Design the upright member that lifts a microscope's nosepiece for focusing. Coordinates are from the optical axis and the base's underside, y to the rear. Two rail carriages offer faces at y = -117 with M3 threads 3.5 mm deep at x = -5 and 15, z = 70, 85, 110 and 125. A rack 4.5 mm thick lies against the plane x = -10, with M2 threads at y = -144.7, z = 103.2 and 131.2. The nosepiece arm sits at z = 203 on four M5 screws, x = -3 and 13, y = -142 and -124. A 4 mm stop pin points rearward at x = 15.5, z = 97.5. Everything passes a window x -16.5 to 22, y -151.5 to -115. The rack pushes with up to 115 N. A 1 N touch at the objective, on the axis, should shift it by well under 1 µm through this member. We make 300 a year.

Stiffness decides this part, so it is a solid aluminium bar, 30 x 32 x 141 mm, milled from stock. It fills the window with at least 2 mm to spare.

A 1 N touch acts 133 mm behind the bar's centre. Over the 78 mm above the top carriage screws the bar turns by 133 x 78 / (69,000 x 81,920) = 1.8 µrad, which moves the objective about 0.24 µm.

Eight M3 holes run through from the front, with heads sunk 5 mm. An M3 x 30 screw then enters the carriage by 3 mm and cannot bottom in its 3.5 mm thread. The rack's two M2 screws come from the right-hand side through counterbores 18 mm deep, so 16 mm screws suffice. The top has four M5 threads, 11 mm deep, and the rear a 4 mm hole, 9 mm deep, for the stop pin.

The model, in CadQuery:

```python
"""Focus slide."""

import math
import cadquery as cq


def both(half, middle=0):
    """From one side to the other."""
    return (middle - half, middle + half)


def grid(xs, ys):
    return [(x, y) for x in xs for y in ys]


METRIC = {2: (0.4, 2.4, 3.8, 4.3), 2.5: (0.45, 2.9, 4.5, 5.2), 3: (0.5, 3.4, 5.5, 6.2), 4: (0.7, 4.5, 7, 7.8),
          5: (0.8, 5.5, 8.5, 9.5), 6: (1, 6.6, 10, 11), 8: (1.25, 9, 13, 14.5), 10: (1.5, 11, 16, 17.5)}
MODULE = 0.5
TOOTH_PITCH = MODULE * math.pi
CLUSTER_TEETH = 20
CLUSTER_R = MODULE * CLUSTER_TEETH / 2
RACK_HOLES = grid((5, 33), [-4.3])
FOCUS_X = 5
FOCUS_RAIL_H = 95.5
FOCUS_GUIDE_H = 13
FOCUS_CARRIAGES = both(20, 2)
FOCUS_CARRIAGE_HOLES = grid(both(7.5), both(10))
POST_Y = (-104, -72)
SLIDE_X, SLIDE_Y, SLIDE_H, SLIDE_SINK, RACK_GRIP = both(15, FOCUS_X), (-149, POST_Y[0] - FOCUS_GUIDE_H), (62, 203), 5, 12
SLIDE_SCREWS, FOCUS_STOP = grid(both(8, FOCUS_X), (-142, -124)), (15.5, FOCUS_RAIL_H + sum(FOCUS_CARRIAGES) / 2)
FOCUS_CARRIAGE_SCREWS = [(FOCUS_X + y, FOCUS_RAIL_H + c + x) for c in FOCUS_CARRIAGES for x, y in FOCUS_CARRIAGE_HOLES]  # x, z
LIFT_AXLE = (SLIDE_Y[0] - CLUSTER_R, 104.5)
FOCUS_RACK_H = LIFT_AXLE[1] - 4 * TOOTH_PITCH


def counterbored(body, m, sink, face, points):
    return body.copyWorkplane(face).pushPoints(points).cboreHole(METRIC[m][1], METRIC[m][3], sink)


def tapped(body, m, depth, face, points):
    """Blind threads, with the core hole running on."""
    pitch = METRIC[m][0]
    return body.copyWorkplane(face).pushPoints(points).cboreHole(m - pitch, m, depth, depth + 2.5 * pitch)


width, depth = SLIDE_X[1] - SLIDE_X[0], SLIDE_Y[1] - SLIDE_Y[0]
front = cq.Workplane("XZ", origin=(0, SLIDE_Y[0], 0))
right = cq.Workplane("YZ", origin=(SLIDE_X[1], 0, 0))
rear = cq.Workplane("ZX", origin=(0, SLIDE_Y[1], 0))
top = cq.Workplane("XY", origin=(0, 0, SLIDE_H[1]))

slide = cq.Workplane("XY", origin=(SLIDE_X[0], SLIDE_Y[0], SLIDE_H[0])).box(
    width, depth, SLIDE_H[1] - SLIDE_H[0], centered=False)
slide = counterbored(slide, 3, SLIDE_SINK, front, FOCUS_CARRIAGE_SCREWS)
slide = counterbored(slide, 2, width - RACK_GRIP, right, [(SLIDE_Y[0] - y, FOCUS_RACK_H + x) for x, y in RACK_HOLES])
slide = slide.copyWorkplane(rear).pushPoints([(FOCUS_STOP[1], FOCUS_STOP[0])]).hole(4, 9)
slide = tapped(slide, 5, 11, top, SLIDE_SCREWS)

result = slide
```
